Needed: the rear skin of a satellite's equipment bay, two a year. A folding solar panel is hinged on it. x runs lengthwise from the body's centre; s runs inward along the ribs' rear slope from their outer corner.
- The ribs' slope is 258 mm long at 10°, then a 45° shoulder 46 mm long meets the flat rear sheet, which ends 2 mm inside the shoulder's foot.
- M4 threads for the sheet's edge lie 7 mm inside that foot, at x = ±21, ±130, ±260, ±390. The two at ±21 also hold a rest for two larger panels on this skin; the M3 bolt that ties them down reaches 0.5 mm below the rest's foot, at x = 0. End walls slant from x = ±445 at the shoulder's foot to −292 and 426 at the outer corner.
- Ribs stand at x = −280, 66, 412, with M4 threads at s = 75 and 205 and 20 mm along the shoulder.
- Hinge screws (M4) pass at x = −203, −115, 157, 245, with 4 mm dowels 10 mm inside each pair, all at s = 26, into a rail behind.
- The panel's rest needs two M4 fixings at x = 0 and 42, s = 249, with no frame behind.
- Six solar strips have leads at s = 92, x = −235, −170, −105, 240, 305, 370.
- M8 sockets: (105, 112) and (21, 149) in (x, s).

The hinge loads go through this skin into the rail, so it is only clamped there and can stay thin. I use 1 mm 5052-H32, laser-cut and folded twice with a 2 mm inside radius: slope, shoulder, and a 15 mm lip that laps the rear sheet.

The hinge screws and the dowels all pass through 4.5 mm clearance holes. The dowels keep the panel's two hinges in line, but they seat in the rail, not in this thin sheet. The lip has one more 4.5 mm hole at x = 0, so that the end of the M3 bolt stays clear of the skin and, by 0.5 mm, of the rear sheet.

The panel's rest has no frame behind it, and 1 mm sheet can't hold an M4 thread. Its two holes are 5.4 mm, for pressed-in clinch nuts. The leads have 8 mm holes with room for grommets, and the M8 sockets 8.2 mm. The outer edge stops half a millimetre inside the ribs' corner, so it doesn't ride up on the neighbouring skin.

CAD program (build123d, mm):

```python
"""Upper cover. The origin is the body's centre; y points to the rear and z outward along the ribs. The brief's s starts at y = 100, z = 469."""

from math import radians, tan
from build123d import *

HALF_LENGTH, HALF_DEPTH, HALF_SPAN = 445, 175, 469  # over the frame
FACE_T, SKIN_T, BEND_R, SEAM = 2, 1, 2, 1.2  # gauges
LIP_Z, FLAT_Z, FOOT_Z = 168, 183, 270  # edge of the bay skins, edge of the flat faces, foot of the front shoulder
SHOULDER_DEG, BAY_DEG, SIDE_REAR_Y = 45, 25, 100
REAR_DEG = 10
TIP_X = {-1: -292, 1: 426}  # where the cut corners meet the sides
TIP_LAP = 24
FACE_Y = HALF_DEPTH + FACE_T
FOOT_Y = -FACE_Y + (FOOT_Z - FLAT_Z) * tan(radians(SHOULDER_DEG))
SIDE_Y = FOOT_Y + (HALF_SPAN - FOOT_Z) * tan(radians(BAY_DEG))
REAR_FOOT_Z = FLAT_Z + (FACE_Y - SIDE_REAR_Y - (HALF_SPAN - FLAT_Z) * tan(radians(REAR_DEG))) / (tan(radians(SHOULDER_DEG)) - tan(radians(REAR_DEG)))
REAR_FOOT_Y = SIDE_REAR_Y + (HALF_SPAN - REAR_FOOT_Z) * tan(radians(REAR_DEG))
SECTION = [(-FACE_Y, LIP_Z), (-FACE_Y, FLAT_Z), (FOOT_Y, FOOT_Z), (SIDE_Y, HALF_SPAN), (SIDE_REAR_Y, HALF_SPAN),
           (REAR_FOOT_Y, REAR_FOOT_Z), (FACE_Y, FLAT_Z), (FACE_Y, LIP_Z)]  # (y, z) along the inside of a bay's skins
FRONT_LIP, SHOULDER, BAY, SIDE, REAR_SLOPE, REAR_SHOULDER, REAR_LIP = range(7)  # its facets
RIB_SCREWS = [(SHOULDER, 24), (SHOULDER, 108), (BAY, 60), (BAY, 190), (REAR_SLOPE, 75), (REAR_SLOPE, 205), (REAR_SHOULDER, 20)]  # facet, distance along it
LIP_SCREW_X = (-390, -260, -130, 0, 130, 260, 390)
FEED_PLATE_AT = (-232, 26)
BULKHEAD_T = 12
WEB_Z, RIB_X = 176, (-280, 66, 412)
RAIL_AT = 26
AXIS_H = 20
BASE_T = 5.5
HUB_W = 16
SPRING_LANE = 26
END_PLAY = 0.2
BUSH_FLANGE_T = 1
FOOT_PITCH = 88
FOOT_DOWEL_PITCH = 68
FOOT_SINK = 2.2
WING_SHIFT = 8
LANE = (-HUB_W / 2 - BUSH_FLANGE_T - END_PLAY, HUB_W / 2 + SPRING_LANE + BUSH_FLANGE_T + END_PLAY)  # between the cheeks
HINGE_MID = sum(LANE) / 2
CABLE_WAY = 8
PITCH_U = 90
PITCH_V = 98
GRID_ROOT = 19
PANEL_X = 21
PANEL_HINGE = 180
TIE_OUT = 8
REAR_STRIP_X = ((-235, -170, -105), (240, 305, 370))
REAR_LEAD_AT = 92
SHORT_ROOT = (178, -108)
REST_PITCH = 42
SHORT_TIE_AT = 196
TIE_LUGS = {"link": (15, -9), "short": (22, 6)}  # from the tube's middle: aside to the tie, and up to the cup's face
THROUGH_THREAD = {"Lead": 8, "Firing": 8, "Coax": 6.35}
CLEAR = {3: 3.4, 4: 4.5, 5: 5.5, 6: 6.6}


def seat(at, z, x=None):
    return Location(Plane(at, x_dir=x, z_dir=z))


def raised(seats, by):
    return [s * Pos(0, 0, by) for s in seats]


def spread(place, points):
    return [place * Pos(*p) for p in points]


def pair(place, pitch):
    return spread(place, [(-pitch / 2, 0), (pitch / 2, 0)])


def on_face(end, x, z, y=FACE_Y):
    """On the front (-1) or rear (1) face; the seat's x is the body's."""
    return seat((x, end * y, z), (0, end, 0), (1, 0, 0))


def on_end(side, y, z):
    return seat((side * (HALF_LENGTH + SKIN_T), y, z), (side, 0, 0), (0, 0, 1))


def on_facet(up, facet, x, along, lift=SKIN_T):
    """On the skin of the upper (1) or lower (-1) bay; the seat's x runs round the section."""
    start, end = (Vector(x, y, up * z) for y, z in SECTION[facet:facet + 2])
    way = (end - start).normalized()
    out = Vector(0, -way.Z, way.Y) * up
    return seat(start + way * along + out * lift, out, way)


def end_line(side):
    """(x, z) along the inside of an end skin."""
    tip, top = TIP_X[side], HALF_SPAN + SKIN_T
    half = [(side * HALF_LENGTH, FLAT_Z), (tip, top), (tip - side * TIP_LAP, top)]
    return [(x, -z) for x, z in half[::-1]] + half


def on_corner(side, up, y, z):
    start, end = (Vector(x, y, up * h) for x, h in end_line(side)[3:5])
    way = (end - start).normalized()
    out = Vector(way.Z, 0, -way.X) * side * up
    return seat(start + way * ((z - FLAT_Z) / abs(way.Z)) + out * SKIN_T, out, way)


def hinge_on(place):
    """A hinge whose hub stands over the seat, stowed along the seat's x."""
    return place * Pos(0, 0, AXIS_H) * Rot(90, 0, 0)


def on_base(hinge, x, y, z=0):
    return hinge * Pos(x, y, z) * Rot(-90, 0, 0)


def hinge_feet(hinge):
    """The counterbores' floors; the heads lie sunk, under the damper."""
    return [on_base(hinge, 0, BASE_T - FOOT_SINK - AXIS_H, HINGE_MID + k * FOOT_PITCH / 2) for k in (-1, 1)]


def hinge_pair(middle, half):
    return [middle * Pos(0, 0, k * half - HINGE_MID) for k in (-1, 1)]


def hinge_dowels(hinge):
    return [on_base(hinge, 0, BASE_T - AXIS_H, HINGE_MID + k * FOOT_DOWEL_PITCH / 2) for k in (-1, 1)]


SIDES = (-1, 1)
WING = {s: hinge_on(on_face(1, s * (HALF_LENGTH - BULKHEAD_T / 2), 0) * Rot(0, 0, 90 + s * 90)) for s in SIDES}
PANEL = {up: hinge_on(on_facet(up, REAR_SLOPE, PANEL_X, RAIL_AT)) for up in SIDES}
SHORT_HINGE = hinge_on(on_face(-1, *SHORT_ROOT) * Rot(0, 0, 90))
WING_TIE_AT = GRID_ROOT + 3 * PITCH_U + TIE_OUT
PANEL_TIE_AT = GRID_ROOT + 2 * PITCH_V + TIE_OUT
ACROSS = Rot(0, 0, 90)
WING_RESTS = {s: on_base(WING[s], WING_SHIFT + WING_TIE_AT, -AXIS_H) for s in SIDES}
RESTS = {"left wing": WING_RESTS[-1], "right wing": WING_RESTS[1], "short boom": on_base(SHORT_HINGE, SHORT_TIE_AT, -AXIS_H, TIE_LUGS["short"][0]) * Rot(0, 0, -90),
         **{("ears", up): on_face(1, 0, up * WEB_Z, FACE_Y + SKIN_T) * Rot(0, 0, 90 + 90 * up) for up in SIDES},
         **{("panel", up): on_facet(up, REAR_SLOPE, PANEL_X, RAIL_AT + PANEL_TIE_AT) * Rot(0, 0, -90) for up in SIDES}}
FEED_PLATE_PLACE = on_facet(1, BAY, *FEED_PLATE_AT)
REAR_STRIP_LEADS = {up: [[on_facet(up, REAR_SLOPE, x, REAR_LEAD_AT) for x in string] for string in REAR_STRIP_X] for up in SIDES}


def facing_cutter(rest):
    return rest * Pos(0, -100) * ACROSS


THROUGH = {"front": {"front igniter": on_face(-1, -112, 84) * Rot(0, 0, -37), "can cutter": on_face(-1, 246, -14) * Rot(0, 0, -90), "short cutter": on_face(-1, 295, 12) * Rot(0, 0, 195),
                     "can feed": on_face(-1, -335, -156) * Rot(0, 0, 180), "short feed": on_face(-1, 88, -56) * Rot(0, 0, -10)},
           "rear": {"rear igniter": on_face(1, -128, -57) * Rot(0, 0, -24), **{("wing", s): on_face(1, s * 350, 0) * Rot(0, 0, 90 - 90 * s) for s in SIDES},
                    **{("wing cutter", s): facing_cutter(WING_RESTS[s]) for s in SIDES}, **{("ear cutter", up): on_face(1, 80, up * 118) * Rot(0, 0, 180) for up in SIDES}},
           "shell": {"mast feed": FEED_PLATE_PLACE * Pos(0, 0, SKIN_T) * Rot(0, 0, 180), "horizon": on_facet(1, SHOULDER, 372, 28)},
           ("end", -1): {("spin igniter", -1): on_corner(-1, 1, 22, 240)},
           ("end", 1): {"link feed": on_end(1, -50, -50) * Rot(0, 0, -90), "strut feed": on_end(1, -40, 50) * Rot(0, 0, -90), "link cutter": on_corner(1, 1, 30, 345),
                        ("spin igniter", 1): on_corner(1, -1, 30, 240)},
           **{("cover", up): {("panel", up): on_facet(up, REAR_SLOPE, 105, 112) * Rot(0, 0, 180), ("panel cutter", up): facing_cutter(RESTS["panel", up])} for up in SIDES}}


def kind_of(key):
    """Cutters and igniters have plugs of their own, which fit no other socket."""
    return "Coax" if "feed" in str(key) else "Firing" if "cutter" in str(key) or "igniter" in str(key) else "Lead"


def rib_screws(up, x, facets=range(7), lift=SKIN_T):
    return [on_facet(up, facet, x, along, lift) for facet, along in RIB_SCREWS if facet in facets]


def lip_screws(end, up):
    return [on_face(end, x, up * WEB_Z) for x in LIP_SCREW_X if x or end < 0]  # a rest takes the middle of each rear lip


def ear_feet(up):
    return raised(pair(RESTS["ears", up], REST_PITCH), -SKIN_T)


def panel_feet(middle, half):
    return [s for hinge in hinge_pair(middle, half) for s in hinge_feet(hinge)]


def panel_dowels(middle, half):
    return [s for hinge in hinge_pair(middle, half) for s in hinge_dowels(hinge)]


def drilled(seats, d, reach=14):
    with Locations(*seats):
        Hole(d / 2, reach)


def socket_holes(spots):
    for key, spot in spots.items():
        drilled([spot], round(THROUGH_THREAD[kind_of(key)] + 0.2, 1), 3)


def outline(points, mode=Mode.ADD):
    turning = sum(a[0] * b[1] - a[1] * b[0] for a, b in zip(points, points[1:] + points[:1]))
    return Polygon(*(points if turning > 0 else points[::-1]), align=None, mode=mode)


def beside(line, by):
    """The polyline that runs so far to the left of this one."""
    ways = [(Vector(b) - Vector(a)).normalized() for a, b in zip(line, line[1:])]
    lefts = [Vector(-w.Y, w.X) for w in ways]
    mitres = [(a + b) / (1 + a.dot(b)) for a, b in zip(lefts[:1] + lefts, lefts + lefts[-1:])]
    return [(p[0] + m.X * by, p[1] + m.Y * by) for p, m in zip(line, mitres)]


def folded(plane, line, t, radius=BEND_R):
    """The section of a sheet that lies to the left of the line (to the right, if t is negative), with its bends."""
    other = beside(line, t)
    with BuildSketch(plane) as section:
        outline(line + other[::-1])
        for k in range(1, len(line) - 1):
            turn = (Vector(line[k]) - Vector(line[k - 1])).cross(Vector(line[k + 1]) - Vector(line[k])).Z
            inner, outer = (other[k], line[k]) if turn * t > 0 else (line[k], other[k])
            fillet(section.vertices().sort_by_distance(inner)[0], radius)
            fillet(section.vertices().sort_by_distance(outer)[0], radius + abs(t))
    return section.sketch


CLINCH_HOLE = 5.4


def cover_line(up):
    return [(y, up * z) for y, z in [(SIDE_REAR_Y + 0.5 * tan(radians(REAR_DEG)), HALF_SPAN - 0.5)] + SECTION[5:]]


def bay_skin(up, line, screws, leads):
    """A folded skin, trimmed to the cut corners, with a grommet's hole under each solar strip."""
    plan = [(x - side * SEAM, z) for side in SIDES for x, z in end_line(side)[1:5][::side]]
    with BuildPart() as part:
        extrude(folded(Plane.YZ, line, up * SKIN_T), HALF_LENGTH, both=True)
        with BuildSketch(Plane.XZ):
            outline(plan)
        extrude(amount=2 * HALF_DEPTH, both=True, mode=Mode.INTERSECT)
        drilled(screws, CLEAR[4], 8)
        drilled(leads, CABLE_WAY, 3)
    return part.part


def cover_screws(up):
    return [s for x in RIB_X for s in rib_screws(up, x, (REAR_SLOPE, REAR_SHOULDER))]


def rear_cover(up):
    screws = lip_screws(1, up) + ear_feet(up) + [RESTS["ears", up]] + cover_screws(up) + panel_feet(PANEL[up], PANEL_HINGE) + panel_dowels(PANEL[up], PANEL_HINGE)
    with BuildPart() as part:
        add(bay_skin(up, cover_line(up), screws, sum(REAR_STRIP_LEADS[up], [])))
        drilled(pair(RESTS["panel", up], REST_PITCH), CLINCH_HOLE, 2)
        socket_holes(THROUGH["cover", up])
    return part.part


with BuildPart() as part:
    add(rear_cover(1))

result = part.part
```
